Ten submarines a year need a flooded ring that holds battery and electronics housings 74 mm apart while two flank latches press them together with 830 N each. From the axis and the electronics face, it mounts on four M5 screws on 60 radius at 45° and 4 mm dowels at 15° and 200° from the top towards port. The battery has 8.2 mm guide holes on 82 radius at 30° and 195° towards starboard, and must be aligned before a central plug engages over its last 10 mm. The latches lie beyond 75.5 radius, 17 wide up to 80 and 30 wide from there out, with 17 mm wide feet on both faces reaching in to 51. A 184 mm skin slides over, held by M4 screws 13 mm along at ±30° and ±150°, and creeps up to 2.5 mm either way. Sonar arrays, 36 wide, end 22 mm along at ±121°, seated at 77 radius, each with an M4 screw 16 mm along.

The latches only press the ring: 1,660 N over some 9,500 mm² at the weakest section is under 0.2 MPa. Acetal carries that easily, does not corrode and keeps the two aluminium housings from touching.

It is turned from tube to 183.4 mm outside and 132 mm bore. An inner flange 12 mm thick takes the M5 screws and dowels. Milled notches let the latches lie flush, with slots at both ends for their feet. Pockets at one end take the arrays. Corners have 7.5 mm radii, so a stout 15 mm cutter can mill the 74 mm long notches, half from each end.

Two 8 mm guide pins are pressed 20 mm deep and stand 20 mm proud, so they engage before the plug. Their uneven angles allow one way up only. The skin's screws pass 9 mm holes into nuts that slide in lengthwise bores, which lets the skin creep. An 8 mm hole at top and bottom floods and drains the joint.

The model, in CadQuery:

```python
"""Joint ring."""

from math import cos, radians, sin
import cadquery as cq

HULL_R = 95
JOINT_X = 1155
GROWTH = 2.5  # the formed fairing is held at the nose and grows aft, 0.07 a kelvin more than its frame
WALL = 3  # formed fairing
SCAN_X = 745
SCAN_LENGTH = 335
SCAN_WIDTH = 36
SCAN_ANGLE = 121
SCAN_SEAT = 77
SCAN_SCREWS = (6, 329)
FORMER_T = 12
FLANGE_T = 5
BOLT_R = 60
BOLT_ANGLES = (45, 135, 225, 315)
STEP = 18
FRONT_BULKHEAD = JOINT_X - STEP - FLANGE_T
AFT_CAP = 1058
FLOOD_D = 8
FLOOD_AT = 9
RING_BORE, RING_FLANGE_R, RING_DOWELS, RING_DOWEL = 66, 50, (15, 200), (4, 16)
GUIDE_PINS, GUIDE_R, GUIDE_PIN, GUIDE_PROUD = (30, 195), 82, (8, 40), 20  # they fit one way up only, and are home before the plug enters
SKIN_SCREW_X, SKIN_SCREWS, SKIN_NUT_R, SKIN_NUT = 1071, (-150, -30, 30, 150), 83, (8, 20)  # the screws' barrel nuts slide in the joint ring
LATCH_RECESS = 33
TONGUE_W = 17
BASE_SEAT = 75.5
PITCH = {3: 0.5, 4: 0.7, 5: 0.8, 10: 1.5, 24: 1.5}
CLEAR = {3: 3.4, 4: 4.5, 5: 5.5}
DOWN, UP = (0, 0, -1), (0, 0, 1)


def around(r, angle, z=0):
    """A point on a round piece, so many degrees from its y."""
    return (r * sin(radians(angle)), r * cos(radians(angle)), z)


def drilled(at, along, side, depth):
    """What drill and tap take out."""
    r = side[-1][0]
    corners = [(0, -0.6), (side[0][0], -0.6), *side, (r, depth), (0, depth + 0.6 * r)]
    tool = cq.Workplane("XZ").polyline(corners).close().revolve(360, (0, 0, 0), (0, 1, 0))
    return tool.val().moved(cq.Location(cq.Plane(origin=at, normal=along)))


def plain(at, along, d, depth):
    return drilled(at, along, [(d / 2, 0)], depth)


def tapped(at, along, m, depth, through=False):
    core = round(m - PITCH[m], 1)
    thread = depth + 2 * PITCH[m] * through
    return drilled(at, along, [(m / 2, thread), (core / 2, thread)], thread + 2 * PITCH[m])


def pressed(at, along, d, depth):
    """Reamed for a pin that is pressed in."""
    return plain(at, along, d - 0.03, depth + 1)


def rounded(width, height, radius, length):
    return cq.Workplane("XY").box(width, height, length, centered=(True, True, False)).edges("|Z").fillet(radius)


def radial_taps(r, angles, z, m, depth, through=False):
    return [tapped(around(r, a, z), around(-1, a), m, depth, through) for a in angles]


def dowel_holes(r):
    """For the dowels, whose angles are counted from the top (y) towards port (-x)."""
    return [plain(around(r, -a), UP, RING_DOWEL[0] + 0.1, FORMER_T + 1) for a in RING_DOWELS]


def flood_holes(r, length):
    return [plain(around(r, a, length - FLOOD_AT), around(-1, a), FLOOD_D, r - RING_BORE + 1) for a in (0, 180)]


RING_L, RING_R, RING_CORNER = FRONT_BULKHEAD - AFT_CAP, HULL_R - WALL - 0.3, 7.5
RING_PINS = [pressed(around(GUIDE_R, a, RING_L), DOWN, GUIDE_PIN[0], GUIDE_PIN[1] - GUIDE_PROUD) for a in GUIDE_PINS]
RING_SKIN_HOLES = [hole for a in SKIN_SCREWS for hole in (plain(around(SKIN_NUT_R, a), UP, SKIN_NUT[0] + 0.1, SKIN_SCREW_X - AFT_CAP + SKIN_NUT[1] / 2 + GROWTH),
                                                         plain(around(RING_R, a, SKIN_SCREW_X - AFT_CAP), around(-1, a), 4 + 2 * GROWTH, 13.5))]
RING_SCAN_TAPS = radial_taps(SCAN_SEAT, (-SCAN_ANGLE, SCAN_ANGLE), SCAN_X + SCAN_SCREWS[1] - AFT_CAP, 4, SCAN_SEAT - RING_BORE, True)
RING_BOLTS = [plain(around(BOLT_R, a), UP, CLEAR[5], FORMER_T + 1) for a in BOLT_ANGLES]
JOINT_RING_HOLES = RING_BOLTS + dowel_holes(BOLT_R) + RING_PINS + RING_SKIN_HOLES + RING_SCAN_TAPS + flood_holes(RING_R, RING_L)
SCAN_POCKET = SCAN_X + SCAN_LENGTH + 1 - AFT_CAP
LEG_SLOT = FORMER_T + 6  # from each face, for the latch's base and keeper with their screws


def ring_profile(r, length, bore):
    return [(RING_FLANGE_R, 0), (r - 1, 0), (r, 1), (r, length - 1), (r - 1, length), (bore, length), (bore, FORMER_T), (RING_FLANGE_R, FORMER_T)]


ring = (
    cq.Workplane("XZ")
    .polyline(ring_profile(RING_R, RING_L, RING_BORE))
    .close()
    .revolve(360, (0, 0, 0), (0, 1, 0))
)

slot = rounded(56, TONGUE_W + 1.5, RING_CORNER, LEG_SLOT)
notch = rounded(40, LATCH_RECESS + 4, RING_CORNER, RING_L)
seat = rounded(SCAN_WIDTH + 2 * RING_CORNER + 1, 40, RING_CORNER, SCAN_POCKET).translate((0, SCAN_SEAT + 20, 0))
for side in (-1, 1):
    ring = (
        ring.cut(slot.translate((side * RING_BORE, 0, 0)))
        .cut(slot.translate((side * RING_BORE, 0, RING_L - LEG_SLOT)))
        .cut(notch.translate((side * (BASE_SEAT + 20), 0, 0)))
        .cut(seat.rotate((0, 0, 0), (0, 0, 1), side * SCAN_ANGLE))
    )

for hole in JOINT_RING_HOLES:
    ring = ring.cut(hole)

result = ring
```
